A robot's waist must turn 182° each way and then meet a hard stop, so the stop has to give way past the half turn. This lever swings on a fixed Ø19.9 mm pivot, 355 mm from the waist axis, with 20.3 mm of height under the pivot's head. A finger on the turret, 16 to 18 mm wide where it meets the lever, passes 240 to 255 mm from the waist axis, its lower end 7 mm above the lever's underside, and pushes the lever over. Two posts of Ø22 catch it; they stand 65 mm from the pivot toward the waist and 62 mm to either side, and rise 14 mm above the same underside. The finger presses with about 18 kN. A turning ring of 173 mm radius round the waist axis must stay clear. We make 300 a year.

The finger meets the lever about 100 mm from the pivot, and the post backs it at about 85 mm. So the lever works mostly as a block between the two, and ordinary S355 plate will do. It is laser cut from 20 mm plate, and the pivot's hole is drilled and reamed, to Ø20. Such plate may be rolled up to 1 mm too thick, and the pivot leaves only 20.3 mm, so in the same clamping the top round the hole is faced down to 20 mm, over Ø40 to clear the pivot's Ø38 head. Edges are tumbled and the piece is painted, with the hole and both faces round it masked: a coat of 0.07 mm would take 0.14 mm off the bore, which has 0.1 mm of play.

The 20 mm thickness overlaps the finger by 13 mm and the post by 14. The flanks widen from 24 mm near the pivot to 46 mm at 132 mm out, so the section grows toward the loads. At the post it is 36 mm wide: 18 kN × 16 mm / 4,320 mm³ = 67 MPa.

With these flanks the lever stops at 24.7° to either side, which lets the finger pass the half turn. Its tip reaches 160 mm from the pivot and stays 22 mm outside the turning ring.

CAD program (build123d, mm):

```python
"""Stop lever."""

import math
from collections import namedtuple
from build123d import *

PITCH = {3: 0.5, 4: 0.7, 5: 0.8, 6: 1, 8: 1.25, 10: 1.5, 12: 1.75, 16: 2, 20: 2.5, 24: 3}
TAP_DRILL = {3: 2.5, 4: 3.3, 5: 4.2, 6: 5, 8: 6.8, 10: 8.5, 12: 10.2, 16: 14, 20: 17.5, 24: 21}
CENTRE = ((0, 0),)


def corners(x, y):
    return ((x, y), (-x, y), (-x, -y), (x, -y))


def mirrored(points):
    """A half outline, closed by its image about X."""
    return [*points, *((x, -y, *r) for x, y, *r in reversed(points) if y)]


def up(z, x=0, y=0):
    return Plane((x, y, z), (1, 0, 0), (0, 0, 1))


def contour(points):
    """A closed wire through corners (x, y), or (x, y, radius) where they are rounded."""
    ends = []
    for before, here, after in zip([points[-1], *points], points, [*points[1:], points[0]]):
        corner, radius = Vector(here[:2]), here[2] if len(here) > 2 else 0
        back, on = (Vector(before[:2]) - corner).normalized(), (Vector(after[:2]) - corner).normalized()
        if radius:
            half = math.radians(back.get_angle(on)) / 2
            ends.append((corner + back * (radius / math.tan(half)), corner + (back + on).normalized() * (radius / math.sin(half) - radius), corner + on * (radius / math.tan(half))))
        else:
            ends.append((corner,))
    edges = []
    for here, after in zip(ends, [*ends[1:], ends[0]]):
        if len(here) > 1:
            edges.append(Edge.make_three_point_arc(*here))
        edges.append(Edge.make_line(here[-1], after[0]))
    return Wire(edges)


def outline(points, plane=Plane.XY):
    face = Face(contour(points))
    return plane * (face if face.normal_at().Z > 0 else Face(contour(points[::-1])))


def prism(points, low, high, plane=Plane.XY):
    return Solid.extrude(outline(points, plane.offset(low)), plane.z_dir * (high - low))


def spun(points, plane=Plane.XY, angle=360):
    """A half section (radius, height), revolved about the plane's normal."""
    return plane * Solid.revolve(outline(points, Plane.XZ), angle, Axis.Z)


Cut = namedtuple("Cut", "kind name plane spots d depth free lead arc", defaults=(0, 0, None))
DRILL_POINT, JIG_POINT = math.tan(math.radians(20)), math.tan(math.radians(31))  # points of 140 and 118 degrees
PAD_CORNER = 8


def reamed(name, plane, spots, d, depth):
    return Cut("ream", name, plane, spots, d, depth)


def pilot(cut):
    """Diameter and full depth of what is drilled for a hole."""
    if cut.kind == "tap":
        return TAP_DRILL[cut.d], cut.depth + 2 * PITCH[cut.d]
    return (cut.d - 0.3, cut.depth + 1.5) if cut.kind == "ream" else (cut.d, cut.depth)


def point_circle(cut):
    """The radius on which the chamfer mill's point runs."""
    return cut.d / 2 + (cut.depth - cut.lead) * (1 if cut.kind == "edge" else -1)


def swarf(cut):
    """What a feature takes away, at each of its spots."""
    if cut.kind == "pad":
        tool = prism([(*p, PAD_CORNER) for p in corners(cut.d[0] / 2, cut.d[1] / 2)], -cut.depth, 0)
    elif cut.kind == "rim":
        tool = spun([(cut.d / 2, 0), (cut.free / 2, 0), (cut.free / 2, -cut.depth), (cut.d / 2, -cut.depth)])
    elif cut.kind in ("edge", "mouth"):
        r, (start, end) = point_circle(cut), cut.arc or (0, 360)
        inner = [(r - cut.depth, 0)] if cut.kind == "edge" or cut.arc else [(0, -cut.depth), (0, 0)]
        tool = spun([*inner, (r + cut.depth, 0), (r, -cut.depth)], Plane.XY.rotated((0, 0, start)), end - start)
    elif cut.kind in ("drill", "jig", "ream", "tap"):
        d, depth = pilot(cut)
        mouth = [(cut.d / 2, 0), (cut.d / 2, -cut.depth), (d / 2, -cut.depth)] if d < cut.d else [(d / 2, 0)]
        tool = spun([(0, 0), *mouth, (d / 2, -depth), (0, -depth - (JIG_POINT if cut.kind == "jig" else DRILL_POINT) * d / 2)])
    else:
        mouth = [(cut.d / 2 + cut.lead, 0), (cut.d / 2, -cut.lead)] if cut.lead else [(cut.d / 2, 0)]
        tool = spun([(0, 0), *mouth, (cut.d / 2, -cut.depth), (0, -cut.depth)])
    return [Location(cut.plane) * Pos(*spot) * tool for spot in cut.spots]


def machine(cuts):
    """Cuts the features from the part that is being built."""
    add([shape for cut in cuts if cut.kind != "core" for shape in swarf(cut)], mode=Mode.SUBTRACT)


LEVER_THICK = 20
LEVER_BORE = 20
LEVER_SIDE = [(160, 6, 4), (132, 23, 10), (26, 12, 10), (12, 19, 15), (-19, 19, 18)]


def plate(points, thick, holes=()):
    """An outline with round holes, given as (diameter, spots)."""
    with BuildPart() as sheet:
        with BuildSketch():
            add(outline(points))
            for d, spots in holes:
                with Locations(*spots):
                    Circle(d / 2, mode=Mode.SUBTRACT)
        extrude(amount=thick)
    return sheet.part


LEVER_CUTS = [reamed("pivot", up(LEVER_THICK), CENTRE, LEVER_BORE, LEVER_THICK + 1)]


def lever_blank():
    return plate(mirrored(LEVER_SIDE), LEVER_THICK)


with BuildPart() as lever:
    add(lever_blank())
    machine(LEVER_CUTS)

result = lever.part
```
